We need the plate that joins two neighbouring AA cells in series at the end of a toy's battery bay. It touches the plus of one cell and carries the soldered conical spring, 8.4 mm across its foot, for the minus of the other.

Datum is the bay's floor, at the middle of the plate. The cell axes lie 7.3 mm above it and 7.4 mm to either side. The plate stands against the end wall. Moulded lips leave 0.4 mm for its thickness and 25.1 mm for its width, and the door closes 14.7 mm above the floor. Under the middle is a slot, 3.4 × 1.1 mm, through the 1.5 mm floor.

The springs push with 5 to 7 N, and the current is 0.4 A, or 1.2 A with the motor blocked. Children change the cells, so the plate must not come out with them. Indoor use; 120,000 a year.

The plate must conduct, take solder and stay put, for very little money. Stamped DC01 steel strip, nickel plated, does all three, and at 120,000 a year a die pays.

The strip is 0.3 mm thick, to slide behind the lips with 0.1 mm to spare. It is 24.8 mm wide and 14.4 mm high, so it fills the space between lips, floor and door and cannot tilt far.

Two dimples, 0.7 mm high and 3 mm across their tops, stand on the cell axes. One reaches out to the plus of its cell. The other stands inside the foot of the spring and shows where to solder it. Making both alike means that the plate has no wrong way round.

A 3 mm tab goes down through the slot and is bent over under the floor, where it reaches 5.5 mm. It holds the plate without a screw or glue. No lead joins here, so the tab has no solder hole.

CAD program (CadQuery, mm):

```python
"""Bridge contact, drawn lying on its back: x runs across from the plate's middle, y up from the bay's floor, z from the plate's back toward the cells."""

import cadquery as cq

CELL_PITCH = 14.8
CELL_Y = 31.5
BAY_FLOOR = 24.2
STRIP_T, CONTACT_W, CONTACT_H, CONTACT_CORNER = 0.3, 10, 14.4, 0.5
DIMPLE_D, DIMPLE_H = 3, 0.7
TAB_W, TAB_DROP, TAB_REACH = 3, 1.55, 5.5  # each tab goes through the bay's floor and is bent over under it


def dimple_places(cells):
    return [((k - (cells - 1) / 2) * CELL_PITCH, CELL_Y - BAY_FLOOR) for k in range(cells)]


def contact_half_width(cells):
    return (CONTACT_W + (cells - 1) * CELL_PITCH) / 2


cells = 2

half, thin = contact_half_width(cells), STRIP_T

plate = (
    cq.Workplane("XY")
    .box(2 * half, CONTACT_H, thin, centered=(True, False, False))
    .edges("|Z")
    .fillet(CONTACT_CORNER)
)

tab = (
    cq.Workplane("YZ")
    .moveTo(1, 0)
    .lineTo(thin - TAB_DROP, 0)
    .tangentArcPoint((-2 * thin, 2 * thin))
    .lineTo(-TAB_DROP - thin, TAB_REACH)
    .lineTo(-TAB_DROP, TAB_REACH)
    .lineTo(-TAB_DROP, 2 * thin)
    .tangentArcPoint((thin, -thin))
    .lineTo(1, thin)
    .close()
    .extrude(TAB_W / 2, both=True)
)

cone = cq.Solid.makeCone(DIMPLE_D / 2 + DIMPLE_H, DIMPLE_D / 2, DIMPLE_H)
hollows = (
    cq.Workplane("XY")
    .pushPoints(dimple_places(cells))
    .eachpoint(lambda loc: cone.moved(loc))
)
dimples = hollows.translate((0, 0, thin))

result = plate.union(tab).union(dimples).cut(hollows)
```
